- **Job:** joins a directional valve on its top face to four pipes in its sides, through separate passages P, T, A and B.
- **Datum:** valve screw 1, in the top face; x to the right, y down, seen from above.
- **Valve (ISO 4401-03-02), face flat within 0.01:**
  - Oil: P (21.5, 25.9), T (21.5, 5.1), A (12.7, 15.5), B (30.2, 15.5); holes 7.5 at most, sealed by O-rings 9.25 inside.
  - M5 screws, reaching 14 deep: (0, 0), (40.5, -0.75), (40.5, 31.75), (0, 31).
  - Pin: (33, 31.75), hole 4 across, at least 4 deep.
- **Pipes:** G 1/2 studs 14 long; seats 34 across, washer lips 21.54 inside.
- **Support:** flat, with M6 screws at (-18.15, -21.75) and (58.05, 54.45); heads 10 x 6, below the top face.
- **Room:** 100 x 100 x 45; 2.2 kg at most.
- **Load:** 345 bar, pulsing, mineral oil, indoors.
- **Quantity:** 2,000 a year.

Four seats 34 across cannot share sides and still line up with oil holes this close together, so each side gets one port, with a straight gallery to its own oil hole and no plugs.

The galleries are 8.5 across and the oil holes 6.3. Each gallery runs 3.2 past its hole's axis, which opens the hole fully and leaves 3.2 of metal between passages. Oil holes of 7.5 would leave 2.5.

The block is 88.9 square, because the 11 mm counterbores need at least 87.2. Its height of 38.1 carries the 34 seat between the edge chamfers. Counterbores 7 deep sink the heads by 1.

Port mouths open to only 21.2, inside the washer's lip. Valve threads have 16 of full depth and stay 3.7 from the ports.

Ductile iron suits the pulsing pressure and breaks its chips short in crossing holes. About 86% of the box remains, so it is milled from continuously cast bar. The top is ground for the O-rings, then the block is blackened and oiled.

The ports look alike, and swapping the pipes of P and T would put 345 bar into the valve's tank port. So each port's letter is hand-stamped in its side before blackening, 6 high and 24 to the right of the port's centre, at least 4 clear of the seat.

CAD program (CadQuery, mm):

```python
"""Subplate. The origin is the centre of the underside, z up and y towards side T, against the brief's y; valve screw 1 is at (-19.95, 16.35, 38.1)."""

from math import radians, tan
import cadquery as cq

SIDE = 88.9
HEIGHT = 38.1
CORNER_CHAMFER = 0.8
EDGE_CHAMFER = 0.4
DEBURR = 0.1  # mouths in the valve face stay nearly sharp under the valve's O-rings
DRILL_ANGLE = 140  # point of every blind hole
DATUM_FROM_A, DATUM_FROM_T = 24.5, 28.1
ISO_OIL = {"P": (21.5, 25.9), "T": (21.5, 5.1), "A": (12.7, 15.5), "B": (30.2, 15.5)}
ISO_SCREWS = [(0, 0), (40.5, -0.75), (40.5, 31.75), (0, 31)]
ISO_PIN = (33, 31.75)
OIL_D = 6.3
SCREW_D = 5
SCREW_DEPTH = 19  # to the tap's tip, for 16 of full thread
SCREW_CORE_D, SCREW_CORE_DEPTH = 4.2, 22
PIN_D = 4
PIN_DEPTH = 6
PORT_D = 20.955
PORT_MOUTH_D = 21.2  # inside a bonded washer's 21.54 lip
PORT_Z = HEIGHT / 2
PORT_DEPTH = 20  # to the tap's tip, for 14 of full thread
PORT_CORE_D, PORT_CORE_DEPTH = 19, 23
GALLERY_D = 8.5  # leaves over 3 of iron between the passages
GALLERY_OVERRUN = 3.2  # past the axis of its oil hole, so that the hole opens into the full bore
OUTWARD = {"P": (0, -1, 0), "T": (0, 1, 0), "A": (-1, 0, 0), "B": (1, 0, 0)}
LETTER_HEIGHT, LETTER_OFFSET = 6, 24  # each port's letter is hand-stamped to its right before blackening, clear of the seat; not modelled
MOUNT_INSET = 6.35
MOUNT_D = 7.1
COUNTERBORE_D, COUNTERBORE_DEPTH = 11, 7
COUNTERBORE_CHAMFER = 0.25  # leaves a land beside the rim's chamfer


def on_face(x, y):
    """A place of the standard's pattern on top of the block."""
    return (DATUM_FROM_A + x - SIDE / 2, SIDE / 2 - DATUM_FROM_T - y)


OIL_HOLES = {name: on_face(*place) for name, place in ISO_OIL.items()}
SCREW_HOLES = [on_face(*place) for place in ISO_SCREWS]
PIN_HOLE = on_face(*ISO_PIN)
MOUNT_OFFSET = SIDE / 2 - MOUNT_INSET
MOUNT_HOLES = [(-MOUNT_OFFSET, MOUNT_OFFSET), (MOUNT_OFFSET, -MOUNT_OFFSET)]


def port(name):
    """The plane of a port's mouth, in line with its oil hole, and the depth of its gallery."""
    outward = cq.Vector(*OUTWARD[name])
    elbow = cq.Vector(*OIL_HOLES[name], PORT_Z)
    reach = SIDE / 2 - elbow.dot(outward)
    return cq.Plane(elbow + outward * reach, normal=outward), reach + GALLERY_OVERRUN


def point_length(d):
    return d / 2 / tan(radians(DRILL_ANGLE / 2))


def blind_hole(d, depth):
    """A drilled hole with its point, for cutEach."""
    drill = (
        cq.Workplane("XZ")
        .polyline([(0, 0), (d / 2, 0), (d / 2, -depth), (0, -depth - point_length(d))])
        .close()
        .revolve(360, (0, 0), (0, 1))
        .val()
    )
    return lambda loc: drill.moved(loc)


subplate = (
    cq.Workplane("XY")
    .box(SIDE, SIDE, HEIGHT, centered=(True, True, False))
    .edges("|Z")
    .chamfer(CORNER_CHAMFER)
    .faces("|Z")
    .edges()
    .chamfer(EDGE_CHAMFER)
)

# Four separate passages: port, gallery, oil hole
for name in OIL_HOLES:
    mouth, gallery_depth = port(name)
    subplate = (
        subplate.copyWorkplane(cq.Workplane(mouth))
        .pushPoints([(0, 0)])
        .cskHole(PORT_D, PORT_MOUTH_D, 90, PORT_DEPTH)
        .pushPoints([(0, 0)])
        .cutEach(blind_hole(PORT_CORE_D, PORT_CORE_DEPTH), True)
        .pushPoints([(0, 0)])
        .cutEach(blind_hole(GALLERY_D, gallery_depth), True)
    )
top = cq.Workplane("XY", origin=(0, 0, HEIGHT))
subplate = (
    subplate.copyWorkplane(top)
    .pushPoints(list(OIL_HOLES.values()))
    .cskHole(OIL_D, OIL_D + 2 * DEBURR, 90, HEIGHT - PORT_Z)
)

# The valve's screws and locating pin
subplate = (
    subplate.pushPoints(SCREW_HOLES)
    .cskHole(SCREW_D, SCREW_D + 2 * DEBURR, 90, SCREW_DEPTH)
    .pushPoints(SCREW_HOLES)
    .cutEach(blind_hole(SCREW_CORE_D, SCREW_CORE_DEPTH), True)
    .pushPoints([PIN_HOLE])
    .cskHole(PIN_D, PIN_D + 2 * DEBURR, 90, PIN_DEPTH)
    .pushPoints([PIN_HOLE])
    .cutEach(blind_hole(PIN_D, PIN_DEPTH), True)
)

# Mounting holes
underside = cq.Workplane(cq.Plane((0, 0, 0), (1, 0, 0), (0, 0, -1)))
subplate = (
    subplate.pushPoints(MOUNT_HOLES)
    .cskHole(COUNTERBORE_D, COUNTERBORE_D + 2 * COUNTERBORE_CHAMFER, 90, COUNTERBORE_DEPTH)
    .copyWorkplane(underside)
    .pushPoints([(x, -y) for x, y in MOUNT_HOLES])
    .cskHole(MOUNT_D, MOUNT_D + 2 * EDGE_CHAMFER, 90, HEIGHT)  # chamfer underneath
)

result = subplate
```
